A field robot's battery has to slide in from the rear and stay put on rough ground. The same part should hold a USB hub above it. We make ten a year.

Datum: the metal floor under the middle of the pack, x forward, z up.

- The pack measures 82 × 73 × 44 mm and weighs 420 g. Its leads leave at the rear. A door behind presses it forward onto a foam pad, 6 mm thick, squeezed to 4.
- Four M3 studs rise 8 mm from the floor at x -13 and 33, y ±46.
- The hub, 104 × 28 × 14 mm, has two M3 threads 80 mm apart in its back. Its ports face the other way and need 30 mm for a straight plug, pointing forward.

Room: x -64 to 48, y ±58, and up to z 76 including the hub. The fitter works from above with a nut driver.

The pack can rest on the metal floor, so this is a tunnel without a bottom: two sides, a roof and a front wall, each 2 mm thick. It leaves 0.5 mm beside and above the pack, and its mouth is chamfered to lead the pack in. The front wall stands 4 mm ahead of the pack, which is the squeezed pad.

Ears 2 mm thick take the four studs. They reach y ±51, clear of the tunnel's sides, so a nut driver comes straight down.

The hub stands on edge on the roof, against a 3 mm rib with two screw holes. The rib is at the rear, x -39 to -36, so the ports look forward over the roof and the plugs have their room. Two thin gussets behind the rib take the push of a plug.

Windows in roof and sides save powder, and those at the mouth let the leads out. It is printed in PA12, top down; at ten a year a mould is out of the question.

The part in build123d (millimetres):

```python
"""Battery cover. A tunnel on the tub's floor, into which the pack slides from the rear."""

from build123d import *

LEAD_IN = 0.5
M3_CLEAR, M3_HEAD = 3.4, 6.2
SHEET = 2
TUB_Z = 62
FLOOR_Z = TUB_Z + SHEET
BATTERY_AT, BATTERY_SIZE, BATTERY_STUDS, BATTERY_MOUTH = (-84, 0), (82, 73, 44), (46, 92), -140
TUNNEL_PLAY, TUNNEL_WALL, STUDS_AHEAD = 0.5, 2, 10  # the studs stand ahead of the pack's middle, where a driver passes the hub
PAD_FITTED = 4
EAR_T = 2
HUB_SIZE = (28, 104, 14)
HUB_SCREWS = 80
HUB_RIB = 3
TUNNEL_TOP = FLOOR_Z + BATTERY_SIZE[2] + TUNNEL_PLAY + TUNNEL_WALL
HUB_AT = (-120, 0, TUNNEL_TOP + HUB_SIZE[0] / 2)  # the middle of its back
ADD = Mode.ADD
CUT = Mode.SUBTRACT
X, Y, Z = Vector(1, 0, 0), Vector(0, 1, 0), Vector(0, 0, 1)
SIDES = (-1, 1)


def span(half, middle=0):
    return middle - half, middle + half


def corners(size, at=(0, 0)):
    return [(at[0] + i * size[0] / 2, at[1] + j * size[1] / 2) for i in SIDES for j in SIDES]


def symmetric(half_outline):
    """A closed outline from its half with a positive second coordinate."""
    return [*half_outline, *((u, -v) for u, v in reversed(half_outline) if v)]


def block(x, y, z, mode=ADD):
    with Locations((min(x), min(y), min(z))):
        Box(abs(x[1] - x[0]), abs(y[1] - y[0]), abs(z[1] - z[0]), align=Align.MIN, mode=mode)


def rod(at, way, d, length, mode=ADD):
    with Locations(Plane(at, z_dir=way)):
        Cylinder(d / 2, length, align=(Align.CENTER, Align.CENTER, Align.MIN), mode=mode)


def cone(at, way, d0, d1, length, mode=ADD):
    with Locations(Plane(at, z_dir=way)):
        Cone(d0 / 2, d1 / 2, length, align=(Align.CENTER, Align.CENTER, Align.MIN), mode=mode)


def bore(at, way, d, depth):
    """A hole with a lead-in at its mouth."""
    rod(at, way, d, depth, CUT)
    cone(at, way, d + 2 * LEAD_IN, d, LEAD_IN, CUT)


def pocket(x, y, z, mouth):
    """A square seat or window that opens toward mouth, along an axis, with a lead-in all round."""
    block(x, y, z, CUT)
    middle, size = Vector(*(sum(v) / 2 for v in (x, y, z))), Vector(*(abs(v[1] - v[0]) for v in (x, y, z)))
    plane = Plane(middle + mouth * abs(size.dot(mouth)) / 2, x_dir=Y if mouth.X else X, z_dir=mouth)
    with BuildSketch(mode=Mode.PRIVATE) as rim:
        Rectangle(*(abs(size.dot(way)) + 2 * LEAD_IN for way in (plane.x_dir, plane.y_dir)))
    extrude(plane * rim.sketch, -LEAD_IN, taper=45, mode=CUT)


def screw_hole(seat, way, grip, clear=M3_CLEAR, head=M3_HEAD, room=0):
    """The head bears at seat and faces way; room is the counterbore's depth."""
    rod(seat, -way, clear, grip, CUT)
    if room:
        rod(seat, way, head, room, CUT)


def outline(points):
    """A sketch from corners (u, v), or (u, v, r) where a corner is rounded."""
    with BuildSketch(mode=Mode.PRIVATE) as sketch:
        Polygon(*[p[:2] for p in points], align=None)
        for u, v, r in (p for p in points if len(p) == 3):
            fillet(sketch.vertices().sort_by_distance((u, v, 0))[0], r)
    return sketch.sketch


def slot_outline(centre, length, width):
    with BuildSketch(mode=Mode.PRIVATE) as sketch:
        with Locations(centre):
            SlotOverall(length, width)
    return sketch.sketch


def prism(sketch, along, limits, mode=ADD):
    """Extrudes a sketch or a list of corners along "x" (sketched in y, z), "y" (in x, z) or "z" (in x, y)."""
    plane, way = {"x": (Plane.YZ, X), "y": (Plane.XZ, Y), "z": (Plane.XY, Z)}[along]
    sketch = outline(sketch) if isinstance(sketch, list) else sketch
    extrude(Pos(way * min(limits)) * (plane * sketch), max(limits) - min(limits), dir=way, mode=mode)


x, y, z = BATTERY_SIZE[0] / 2, BATTERY_SIZE[1] / 2 + TUNNEL_PLAY, BATTERY_SIZE[2] + TUNNEL_PLAY
mouth, end, side_y, roof = BATTERY_MOUTH - BATTERY_AT[0], x + PAD_FITTED, y + TUNNEL_WALL, z + TUNNEL_WALL
hub_x, hub_z = HUB_AT[0] - BATTERY_AT[0], HUB_AT[2] - FLOOR_Z
rib_x, rib_half, rib_top = hub_x - HUB_RIB, HUB_SCREWS / 2 + 5, hub_z + 5
with BuildPart() as part:
    block((mouth, end + TUNNEL_WALL), span(side_y), (0, roof))
    prism([(u, v, 4) for u, v in symmetric([(u, BATTERY_STUDS[1] / 2 + 5) for u in span(BATTERY_STUDS[0] / 2 + 5, STUDS_AHEAD)])], "z", (0, EAR_T))
    pocket((mouth, end), span(y), (-1, z), -X)
    block((mouth, -x - 2), span(side_y), (6, z - 4), CUT)  # the pack's leads pass here
    block(span(x - 12), span(side_y), (8, z - 6), CUT)
    prism([(u, v, 6) for u, v in symmetric([(hub_x + HUB_SIZE[2], y - 8), (x - 8, y - 8)])], "z", (z, roof), CUT)
    prism([(side_y, roof), (rib_half, hub_z - 5), (rib_half, rib_top, 4), (-rib_half, rib_top, 4), (-rib_half, hub_z - 5), (-side_y, roof)], "x", (rib_x, hub_x))
    prism(slot_outline((0, hub_z - 4), HUB_SCREWS - 26, 10), "x", (rib_x, hub_x), CUT)
    for side in SIDES:
        prism([(mouth + 3, roof), (rib_x, roof), (rib_x, rib_top)], "y", span(1, side * (y - 6)))
        screw_hole((rib_x, side * HUB_SCREWS / 2, hub_z), -X, HUB_RIB)
    for u, v in corners(BATTERY_STUDS, (STUDS_AHEAD, 0)):
        bore((u, v, 0), Z, M3_CLEAR, EAR_T)

result = part.part
```
